Above the intake of our dredging robot a square steel duct, 120 mm outside with 12 mm corner radii, leads slurry to the pump. One side has an 80 mm round hand hole for clearing blockages, closed by a flat steel cover. Design the seal between the two.

With the hand hole's centre as datum, the cover's four M8 screws sit at ±38 mm across the duct and ±45 mm along it. Along the duct there is 78 mm to the nearest plate. The pump draws on the duct, so the pressure difference is less than half a bar, inward. Sand and stones rush past the opening. The cover comes off on site, often with cold hands, and the seal must survive that. 60 a year.

I leave the sheet whole instead of cutting out the hand hole. The rubber then seals round the opening and also lines the cover's inner face, so the stream rubs on rubber and not on painted steel. It is also stiffer to handle than a thin frame.

The duct's flat is 120 - 2 x 12 = 96 mm wide, and I use all of it. Along the duct 110 mm gives each screw 10 mm to the edge. Between the hand hole and each screw hole about 14 mm of rubber remains. The seal is narrowest at the hand hole's two sides, with (96 - 80) / 2 = 8 mm to the sheet's edge. That is still enough for half a bar, which presses the cover on.

NBR 2 mm thick makes up for a slightly uneven welded duct. The corners have a 10 mm radius and the screw holes are 9 mm. Sixty a year don't pay for a cutting die, so it is laser-cut from sheet.

CAD program (CadQuery, mm):

```python
"""Neck gasket."""

import cadquery as cq

SIDES = (-1, 1)  # left, right
CLEAR = {3: 3.4, 4: 4.5, 5: 5.5, 6: 6.6, 8: 9, 10: 11, 12: 13.5, 16: 17.5, 20: 22}  # ISO 273 medium
GASKET_T = 2
HAND_SCREWS = (38, 45)

HAND_HOLES = [(s * HAND_SCREWS[0], t * HAND_SCREWS[1]) for s in SIDES for t in SIDES]
t = GASKET_T

plate = (
    cq.Workplane("XY")
    .rect(*[2 * c + 20 for c in HAND_SCREWS])
    .extrude(t)
    .edges("|Z")
    .fillet(10)
    .faces(">Z")
    .workplane(origin=(0, 0, t))
    .pushPoints(HAND_HOLES)
    .hole(CLEAR[8])
)

result = plate
```
